A hand-turned steel spindle sets a vacuum capacitor that must never be driven against its own end stops, so a travelling stop has to end the spindle's motion after 9.5 turns, even when a driver is forced to 3 N m, and must come free again easily. The spindle has an M12 x 1.75 thread between a collar and a gear whose faces are 30 mm apart; each face carries a 3 mm hardened pin, 2 mm proud and 8.5 mm from the axis, set so that the two stops fall 9.5 turns apart. A fixed pillar, 10 mm in diameter, runs parallel to the spindle 21 mm from its axis, and 400 stops are needed a year, two for each box.

Two flat faces screwed together would jam, so this nut stops on a pin that is met side on. A 2.97 mm hole, 8.5 mm from the axis, takes a 3 mm hardened pin pressed through to stand 2 mm out of both faces. One pin thus serves both ends.

The nut is 8 mm thick and travels 9.5 × 1.75 = 16.6 mm. At each end 2.7 mm remains between the faces, and the pins overlap by 1.3 mm. One turn earlier they pass with 0.24 mm to spare: the gap is 0.44 mm as they come together, and the nut moves on 0.20 mm in the 41 degrees that they take to clear each other.

At 3 N m the pin takes 3 / 0.0085 = 353 N, or 50 MPa in shear. The pillar holds the nut with 3 / 0.021 = 143 N, only 1.8 MPa on the brass. Its hole is 10.5 mm, so the nut runs freely if pillar and thread are not quite parallel.

Brass runs well on a steel thread. The nut is sawn from 20 x 8 mm bar, 41 mm long, then drilled and tapped.

The model, in CadQuery:

```python
"""Stop nut. Rides on the upper pillar; its dog ends the travel on that of the spindle's collar or of its pinned gear."""

import cadquery as cq

THREAD = 12
NUT_W, NUT_T, NUT_END, GUIDE_HOLE = 20, 8, 10, 10.5
DOG_HOLE = 2.97
DOG_R = 8.5
PILLAR_Y = 21

nut = (
    cq.Workplane("XY", origin=(0, 0, -NUT_T / 2))
    .center(0, PILLAR_Y / 2)
    .rect(NUT_W, PILLAR_Y + 2 * NUT_END)
    .extrude(NUT_T)
    .faces(">Z")
    .workplane(origin=(0, 0, 0))
    .hole(THREAD)
    .pushPoints([(0, PILLAR_Y)])
    .hole(GUIDE_HOLE)
    .pushPoints([(0, DOG_R)])
    .hole(DOG_HOLE)
)

result = nut
```
